In a hydraulic rock hammer, this block is the cylinder in which the striking piston runs. Heights are from its lower face, x forward, in mm.

- It is 370 long, clamped between two blocks 220 across by four M30 tie rods at (±75, ±75), with a 16 dowel at (90, 0) in each joint.
- The piston's land is 100.55 in diameter. Seal sleeves of 140 enter 70 from below and 45 from above.
- A valve lies on the rear face. Its ways: 25 bore at y = 40, height 85, and y = 0, height 310; 12 bore at y = 0, height 142, and y = -40, height 174; 8 bore at y = -40, heights 46 and 346. Six M10 screws hold it, at y = ±65, heights 85, 197.5 and 310.
- Oil at 160 bar; about 580 strokes a minute.
- The shop's lathe takes 300, its mill 508 x 406. 60 a year.

The piston runs metal on metal with 0.05 mm of play, so the bore decides the material: 42CrMo4, whose bore can be induction-hardened. At 370 mm the block is too long for the lathe. It is milled from hollow bar, a 280 mm round with four flats 220 mm apart, like the blocks that it is clamped between.

The bore of 100.6 mm is ground together with both 140 mm sleeve seats in one holding, since the sleeves guide piston and seals on the same axis. Each seat opens with a 30 degree lead-in, 2 mm deep, so its O-rings aren't cut as they enter. Further in, each sleeve's inner O-ring slides over the mouth of an 8 mm way, at height 46 or 346, where a sharp edge would nick it. The ring can bulge about 1 mm into the way, so both mouths are rounded by 1 mm, and polished after the grinding.

Behind each seat lies a gallery, 124 mm across and 30 mm long. The two 25 mm ways meet them in the middle, and oil reaches the piston from all round. The 12 mm ways open where the piston's edges pass, the 8 mm ones into the sleeve seats.

The tie rods run through 32 mm holes, with 20 mm of steel left to the sleeve seats and 18 mm to the outside.

CAD program (build123d, mm):

```python
"""Hammer body."""

import math
from typing import NamedTuple
from build123d import *

CELL = 220
CELL_BAR = 280
BODY = 370
TIE = 75
TIE_HOLE = 32
DOWEL, DOWEL_AT = (16, 40), (90, 0)  # it clocks each joint of the cell; the sleeves centre them
STRIKER_BORE = 100.6
LEAD_IN = (2, 2 / math.tan(math.radians(30)))  # for a seal: depth, length
SLEEVE_D = 140
SLEEVE_LAND = 45
GALLERY_D = 124
GALLERY = 30
DASHPOT = 25
LOWER_SEAT, UPPER_SEAT = SLEEVE_LAND + DASHPOT, SLEEVE_LAND
GALLERY_Y = 40
LIFT_Z = 85
PILOT_Z = 142
DRAIN_Z = 174
SWITCHED_Z = 310
LEAK_Z = (46, 346)  # where the sleeves' drains leave it
SHUTTLE_SCREWS = [(y, z) for y in (-65, 65) for z in (LIFT_Z, (LIFT_Z + SWITCHED_Z) / 2, SWITCHED_Z)]
MAIN_WAY, PILOT_WAY, LEAK_WAY = 25, 12, 8
MOUTH_R = 1  # of the leak ways' mouths in the sleeve seats, polished after grinding: an O-ring slides over each
OILWAYS = ((GALLERY_Y, LIFT_Z, MAIN_WAY), (0, PILOT_Z, PILOT_WAY), (-GALLERY_Y, DRAIN_Z, PILOT_WAY), (0, SWITCHED_Z, MAIN_WAY), *((-GALLERY_Y, z, LEAK_WAY) for z in LEAK_Z))  # side, height, bore
PITCH = {6: 1, 8: 1.25, 10: 1.5, 12: 1.75, 16: 2, 20: 2.5, 30: 3.5, 36: 4}


def section(*corners):
    """Half of a turned piece: corners (diameter, z), or (diameter, z, chamfer)."""
    points, plain = [], [Vector(c[0] / 2, c[1]) for c in corners]
    for k, (corner, at) in enumerate(zip(corners, plain)):
        neighbours = (plain[k - 1], plain[(k + 1) % len(plain)])
        points += [at + (other - at).normalized() * corner[2] for other in neighbours] if len(corner) > 2 else [at]
    with BuildSketch(Plane.XZ) as sketch:
        with BuildLine():
            Polyline(*points, close=True)
        make_face()
    return sketch.sketch


class Drilled(NamedTuple):
    """A hole with a drill's point; it may be tapped to (thread, pitch), or reamed."""

    at: tuple
    along: tuple
    d: float
    depth: float
    thread: tuple = None
    tapped: float = 0
    reamed: bool = False


def tapped(at, along, thread, depth):
    d, pitch = thread if isinstance(thread, tuple) else (thread, PITCH[thread])
    return Drilled(at, along, d - pitch, depth + 3 * pitch, (d, pitch), depth)


def drill(list_of_holes):
    for hole in list_of_holes:
        mouth = [(hole.thread[0], -1), (hole.thread[0], hole.tapped), (hole.d, hole.tapped)] if hole.thread else [(hole.d, -1)]
        with BuildPart() as bit:
            revolve(section((0, -1), *mouth, (hole.d, hole.depth), (0, hole.depth + 0.3 * hole.d)), Axis.Z)
        add(Plane(hole.at, z_dir=hole.along) * bit.part, mode=Mode.SUBTRACT)


def corners(centre, pitches):
    return [(centre[0] + x * pitches[0] / 2, centre[1] + y * pitches[1] / 2) for x in (-1, 1) for y in (-1, 1)]


TIES = corners((0, 0), (2 * TIE, 2 * TIE))
FACE = CELL / 2


def cell_section():
    """A round bar with four flats."""
    with BuildSketch() as sketch:
        Circle(CELL_BAR / 2)
        Rectangle(CELL, CELL, mode=Mode.INTERSECT)
    return sketch.sketch


def tie_holes(length):
    return [Drilled((x, y, z), (0, 0, way), TIE_HOLE, length / 2 + 1) for x, y in TIES for z, way in ((0, 1), (length, -1))]


def dowel_hole(z, way):
    return Drilled((*DOWEL_AT, z), (0, 0, way), DOWEL[0], DOWEL[1] / 2 + 3, reamed=True)


def sleeve_mouth(z, way):
    """Where a sleeve enters its seat."""
    return (SLEEVE_D + 2 * LEAD_IN[0], z), (SLEEVE_D, z + way * LEAD_IN[1])


def body_holes():
    oilways = [Drilled((-FACE, y, z), (1, 0, 0), d, FACE - (20 if d > LEAK_WAY else 45)) for y, z, d in OILWAYS]
    screws = [tapped((-FACE, y, z), (1, 0, 0), 10, 13)._replace(depth=15.5) for y, z in SHUTTLE_SCREWS]
    return [*tie_holes(BODY), *oilways, *screws, dowel_hole(0, 1), dowel_hole(BODY, -1)]


def on_leak_mouth(at):
    """Does this point lie on a sleeve seat, beside a leak way?"""
    return abs(math.hypot(at.X, at.Y) - SLEEVE_D / 2) < 0.01 and min(abs(at.Z - z) for z in LEAK_Z) < LEAK_WAY


with BuildPart() as part:
    extrude(cell_section(), BODY)
    end = lambda seat: [(0, 0), *sleeve_mouth(0, 1), (SLEEVE_D, seat), (GALLERY_D, seat), (GALLERY_D, seat + GALLERY), (STRIKER_BORE, seat + GALLERY)]
    revolve(section(*end(LOWER_SEAT), *((d, BODY - z) for d, z in reversed(end(UPPER_SEAT)))), Axis.Z, mode=Mode.SUBTRACT)
    drill(body_holes())
    fillet([edge for edge in part.edges() if on_leak_mouth(edge @ 0) and on_leak_mouth(edge @ 0.5)], MOUTH_R)

result = part.part
```
